Two of these keep a robot's floating bumper from falling off its top deck while it slides, which makes 120,000 a year. Take the underside of the bumper's 2 mm tab as z 0: the deck lies at z 2.3, and from it a round boss, 6 mm in diameter, hangs through a slot in the tab and ends at z −4.6 with a pilot hole for a 2.9 mm screw. The slot is 10.2 mm long, 7.2 mm wide at its ends and 10.6 mm in the middle; the boss travels 4 mm along it and 2.2 mm to each side. The load is half of an 85 g bumper, plus knocks, in household dust and without grease.

The piece has to close the slot from below yet never clamp the tab. Acetal slides on ABS without grease, and the shape moulds in a plain two-part tool.

A cup fits over the end of the boss: its socket is 4.5 mm deep and widens from 6.1 to 6.3 mm, so it finds the boss by itself. The boss lands on the cup's 2 mm floor, and the screw pulls against that stop. However hard it is driven, the flange stays 0.1 mm below the tab.

The flange is 16 mm across and 1.5 mm thick. With the boss at one side of the slot's middle, the far edge is 2 x 2.2 + 3.1 = 7.5 mm away, so a radius of 8 mm still covers it. A 3.3 mm hole passes the screw, and the 8.8 mm end face carries its head.

The model, in build123d:

```python
"""Bumper sleeve."""

from build123d import *

CLEAR = 3.3


def polygon(points, r=0):
    area = sum(a[0] * b[1] - a[1] * b[0] for a, b in zip(points, [*points[1:], points[0]]))
    with BuildSketch() as s:
        Polygon(*(points if area > 0 else points[::-1]), align=None)
        if r:
            fillet(s.vertices(), r)
    return s.sketch


def turned(*points):
    """A profile of (radius, z) revolved about z; its seam lies in front."""
    return Solid.revolve((Plane.YZ * polygon(points)).face(), 360, Axis.Z)


with BuildPart() as sleeve:
    add(turned((CLEAR / 2, -6.6), (4.4, -6.6), (4.5, -1.6), (8, -1.6), (8, -0.1), (3.15, -0.1), (3.05, -4.6), (CLEAR / 2, -4.6)))

result = sleeve.part
```
